A washer's steel lid is held open by a folding stay, and in a fire it must let go of that stay. This part joins the two. It sits under a flat steel rib, 60 mm wide, on the lid. The stay's arm is 26 mm wide and ends in a 6 mm pin that must lie 20 mm below the rib and 14 mm ahead of the part's middle. With the lid open the arm thrusts the pin with up to 345 N, forward and 36 degrees up toward the lid. A fusible link with holes 30 mm apart, rated 200 N, ties the pin to a second 6 mm pin; when it melts, the first pin must slide free despite a friction of 0.5. Wet air, years between uses; 3,000 a year.

The link cannot take 345 N, so the lug must bear most of it and still let the pin go. I use a channel with open slots in both cheeks.

The slots run forward and 21 degrees down, 57 degrees off the thrust. That leaves 345 x cos 57 = 188 N to the link. The angle has to lie between 55 degrees, where the link reaches 200 N, and 63 degrees, where a friction of 0.5 would hold the pin.

The link's other pin sits in round holes 30 mm behind, on the same line. Slots and holes are 6.3 mm wide.

The channel is 29 mm wide, which leaves the arm 0.6 mm of play, 33 mm deep and 48 mm long. It is laser-cut and bent from 1.2 mm stainless 304. The slots stay uncoated, and bare carbon steel could rust the pin fast. The web is spot-welded to the rib.

The model, in OpenSCAD:

```openscad
// Lid lug. Its slanting slots bear most of the stay's thrust; the top pin slides out of them when the fusible link parts.

$fn = 96;
eps = 0.01;

THIN = 1.2;
PIN_HOLE = 6.3;
LUG_L = 48;
LUG_W = 29;
LUG_H = 33;
LUG_AHEAD = 14;
LUG_DROP = 20;
LINK_L = 30;
LINK_ANGLE = 21;
CORNER_R = 3;

// Rectangle that stands on the x axis, with its two lower corners rounded.
module round_bottomed(width, height, r) {
    hull() {
        for (x = [r - width / 2, width / 2 - r])
            translate([x, r]) circle(r);
        translate([-width / 2, r]) square([width, height - r]);
    }
}

// U section that stands on its web, by its outside sizes.
module channel(width, depth, t = THIN) {
    difference() {
        round_bottomed(width, depth, 2 * t);
        translate([0, t]) round_bottomed(width - 2 * t, depth, t);
    }
}

// Side view of the lug, with the anchor pin's hole and the top pin's open slot.
module side() {
    difference() {
        translate([0, -LUG_H]) round_bottomed(LUG_L, LUG_H + eps, CORNER_R);
        translate([-LUG_AHEAD, -LUG_DROP]) rotate(LINK_ANGLE) {
            translate([LINK_L, 0]) circle(d = PIN_HOLE);
            hull()
                for (x = [-LUG_L, 0])
                    translate([x, 0]) circle(d = PIN_HOLE);
        }
    }
}

module lug() {
    intersection() {
        rotate([-90, 0, 0])
            linear_extrude(LUG_L + 2 * eps, center = true)
                channel(LUG_W, LUG_H + eps);
        rotate([90, 0, 90])
            linear_extrude(LUG_W + 2 * eps, center = true)
                side();
    }
}

lug();
```
